A small steel cover, 108 × 95 mm with 3 mm corner radii, closes the coolant filler hole in a generator's roof. This gasket seals between cover and roof against rain, dust and noise. From the cover's centre, the hole is 90 × 84 mm with 40 mm corner radii. Two rubber grommets with 13 mm flanges sit at (−43, 36) and (43, −36) and hold the closed cover 1.4 mm above the roof. The owner must be able to lift the cover with a coin or fingernail. The gasket stays on the cover when it comes off. Engine heat and drops of coolant reach it. The maker needs 1,500 a year.

The closed gap is 1.4 mm, so I use 2 mm foam, which is squeezed by 30 %. The foam is closed-cell EPDM sponge, which soaks up neither rain nor coolant and stands about 100 °C. It must be a soft grade that takes no more than 15 kPa at this squeeze: on its face of about 3,090 mm² that pushes the cover up with about 46 N, or 23 N at each grommet. A common 35 kPa grade would push with about 108 N and could lift the cover off. The grommets' hold has yet to be tried against the 23 N. It is glued to the cover.

The outline is 106 × 93 mm, 1 mm inside the cover's edge all round, so no foam shows. The inside follows the roof hole. Two 14 mm holes clear the grommets by 0.5 mm. The narrowest web is 3 mm, between a grommet hole and the outer edge, which still cuts cleanly on a steel-rule die.

One corner without a grommet is cut away on a 20 mm radius. A fingernail or a thin coin fits under the cover there, and about 7 mm of foam remains between the notch and the filler hole, so the seal is unbroken.

CAD program (CadQuery, mm):

```python
"""Fill gasket."""

import cadquery as cq

FILL = (108, 95)
FILL_HOLE = (90, 84, 40)
FILL_PINS = [(-43, 36), (43, -36)]
GASKET = 2
size = FILL
radius = 3
hole = FILL_HOLE
pins = FILL_PINS
pin_d = 14
notch = (54, 48)

opening = (
    cq.Workplane("XY")
    .rect(hole[0], hole[1])
    .extrude(-GASKET)
    .edges("|Z")
    .fillet(hole[2])
)
pin_holes = cq.Workplane("XY").pushPoints(pins).circle(pin_d / 2).extrude(-GASKET)
# a fingernail or coin gets under the cover here
notch_cut = cq.Workplane("XY").center(*notch).circle(20).extrude(-GASKET)

result = (
    cq.Workplane("XY")
    .rect(size[0] - 2, size[1] - 2)
    .extrude(-GASKET)
    .edges("|Z")
    .fillet(radius)
    .cut(opening)
    .cut(pin_holes)
    .cut(notch_cut)
)
```
